- First reduction gear behind the motor of a toy's lifting gearbox; it also drives the next wheel.
- Datum: its shaft's axis, with x = 0 in the plane of the worm's axis.
- Shaft: fixed, steel, 2 mm. The gear turns on it.
- Worm: one start, module 0.5, 6 mm pitch diameter, lead angle 4.8 degrees, 12.5 mm from the shaft.
- Next wheel: 48 teeth, module 0.5, profile shift -0.3, from x = 4 to 7, with its centre 15 mm away. It must turn four times slower.
- That wheel's own pinion, 8.8 mm across, stands beside this gear from x = -3 to 4.
- Housing faces at x = -1.7 and 7.7.
- Duty: about 310 rpm for 3 s at a time, greased, with up to 15 N mm.
- 100,000 a year.

The distances settle the teeth. A 12.5 mm centre with a 6 mm worm leaves a 19 mm pitch circle, which is 38 teeth, and the next stage needs a 12-tooth pinion. One acetal moulding carries both and slides on the steel shaft without a bush.

The wheel is 3 mm wide, centred on the worm. Its teeth are straight, so it leaves the mould without turning. Contact with the worm is then narrow, but 15 N mm at 9.5 mm radius is only 1.6 N. The tips reach 10 mm, which clears the neighbouring pinion by 0.6 mm.

The pinion is 6 mm long and overlaps its wheel at both ends. A 0.3 profile shift strengthens its 12 teeth and matches the wheel. The web is cored to 1.8 mm. Three pads on it take the gates and keep their marks off the hub's thrust face.

CAD program (CadQuery, mm):

```python
"""Worm wheel. Its shaft's axis is z, which runs along the brief's x; z = 0 is the wheel's back face, at x = -1.5."""

import math
import cadquery as cq

DRAFT = 1
PIN = 2
PINION, SHIFT, BACKLASH = 12, 0.3, 0.16  # teeth; profile shift and backlash in modules
WORM_MODULE = 0.5
WORM_TEETH = 38
LIFT_MODULES = (0.5, 0.6, 0.8)
LIFT_GEAR_X = [((-1.5, 1.5), 7.5), ((7, 4), -3), ((1.5, -2.5), -8.9)]  # each cluster: its wheel's faces, its pinion's end
GATES, GATE_R, GATE_PAD = 3, 5, 1.8  # pads on each cluster's web, which keep the gates' marks off the hub's thrust face


def polar(r, angle):
    return r * math.cos(math.radians(angle)), r * math.sin(math.radians(angle))


def teeth(module, count, z0, z1):
    """Involute spur teeth of 20 degrees; a pinion is shifted out and its wheel in. One tooth lies on +x."""
    shift, angle = SHIFT * (1 if count == PINION else -1) * (count != WORM_TEETH), math.radians(20)
    pitch = module * count / 2
    base, tip, root = pitch * math.cos(angle), pitch + module * (1 + shift), pitch - module * (1.25 - shift)
    mid = (max(base, root) + tip) / 2

    def involute(r):
        a = math.acos(min(base / r, 1))
        return math.tan(a) - a

    def half(r):
        return math.degrees((math.pi / 2 + 2 * shift * math.tan(angle) - BACKLASH / 2) / count + involute(pitch) - involute(r))

    def at(r, side, k):
        return polar(r, 360 * k / count + side * half(r))

    profile = cq.Workplane("XY", origin=(0, 0, z0)).moveTo(*at(root, -1, 0))
    for k in range(count):
        if k:
            profile = profile.lineTo(*at(root, -1, k))
        profile = (
            profile.threePointArc(at(mid, -1, k), at(tip, -1, k))
            .lineTo(*at(tip, 1, k))
            .threePointArc(at(mid, 1, k), at(root, 1, k))
        )
    return profile.close().extrude(z1 - z0)


def cluster(module, count, pinion_module, wide, long):
    """A wheel from z = 0 with its pinion above it, free on a 2 mm shaft."""
    gear = teeth(module, count, 0, wide).union(teeth(pinion_module, PINION, wide, min(long, wide + 7.5)))

    rim = module * count / 2 - 4 * module
    core = (
        cq.Workplane("XZ")
        .polyline([(2.6, 0), (2.8, wide - 1.8), (rim - 0.2, wide - 1.8), (rim, 0)])
        .close()
        .revolve(360, (0, 0, 0), (0, 1, 0))
    )
    gear = gear.cut(core)  # cored to an even web

    # the bore, with a lead-in chamfer at its mouth
    lead = 0.2
    bore = (PIN + 0.1) / 2
    mouth = bore + long * math.tan(math.radians(0.5))
    deep = lead + 0.2
    gear = gear.cut(cq.Workplane(obj=cq.Solid.makeCone(bore, mouth, long)))
    return gear.cut(
        cq.Workplane(obj=cq.Solid.makeCone(mouth + lead - deep, mouth + lead, deep, cq.Vector(0, 0, long - deep)))
    )


k = 0
(back, face), end = LIFT_GEAR_X[k]
wide, long = abs(face - back), abs(end - back)
gear = cluster(WORM_MODULE, WORM_TEETH, LIFT_MODULES[k], wide, long)

pad_high = wide - 1
pad = cq.Solid.makeCone(GATE_PAD / 2, GATE_PAD / 2 + pad_high * math.tan(math.radians(DRAFT)), pad_high)
for n in range(GATES):
    x, y = polar(GATE_R, 180 + 360 * n / GATES)
    gear = gear.union(cq.Workplane(obj=pad).translate((x, y, 0)))

result = gear
```
